- Joins a tapering hood to the straight skirt below it, along the machine's front, and closes the gap between them.
- Datum: the hood's left end for length, the machine's centreline for width.
- The hood's side board is 6 mm thick. Its outside lies 142 mm from the centreline at the left end, 104 mm at 430, and 78 mm at 525. It stands on this part; its first 198 mm are a loose door, and a 6 mm thick stop for that door stands just inside it.
- The skirt is 6 mm thick, with its outside 146 mm from the centreline, from 0 to 525. It stands under this part.
- Both meet the part on a plane that falls 6 mm in 100 toward the right.
- Hood and skirt are painted MDF.
- Load: half the hood's weight, about 10 N. Warm, dry air inside.
- 12 a year.

Hood and skirt are MDF, so a 6 mm MDF board glues to both and takes the same paint. Because both neighbours are cut to the sloping plane, the ledge itself stays flat, and a router cuts its outline in one pass.

The outer edge is straight and flush with the skirt's outside, 146 mm from the centreline. The inner edge follows the hood, with a kink at 430 where the hood's taper steepens. It lies 13 mm inside the hood's outer face: 6 mm for the side board and 7 mm beyond it, so the board stands on the ledge with its full thickness and the door's 6 mm stop has room on the inside.

That makes the ledge 17 mm wide at the left, 55 mm at the kink and 81 mm at the right. It is 524 mm long, measured on the slope, and starts 1 mm clear of the left end.

The model, in CadQuery:

```python
"""Front ledge, lying flat: x runs down the slope, from 0.5 mm left of the hood's left end; y = 0 is the machine's centreline, with the front toward -y; z = 0 is the underside.

The lengths in HOOD and LEDGE_END count level, from 10.5 mm left of the hood's left end.
"""

from math import hypot
import cadquery as cq

ROD_Y = 125
FRAME = 30
FRAME_X = 10
HOOD = [(FRAME_X + 0.5, 142, 977, 1021), (440, 104, 960, 1018), (630, 52, 942, 974)]
BOARD_T = 6
LEDGE_FALL = 0.06
LEDGE_END = 535
FRAME_HALF = ROD_Y + FRAME / 2


def hood_half(x):
    a, b = HOOD[:2] if x < HOOD[1][0] else HOOD[1:]
    return a[1] + (b[1] - a[1]) * (x - a[0]) / (b[0] - a[0])


def run(x):
    return (x - FRAME_X) * hypot(1, LEDGE_FALL)


side = -1

stations = (FRAME_X + 1.5, HOOD[1][0], LEDGE_END)
front = [(run(x), side * (FRAME_HALF + BOARD_T)) for x in stations[::-2]]
back = [(run(x), side * (hood_half(x) - 2 * BOARD_T - 1)) for x in stations]

result = cq.Workplane("XY").polyline(front + back).close().extrude(BOARD_T)
```
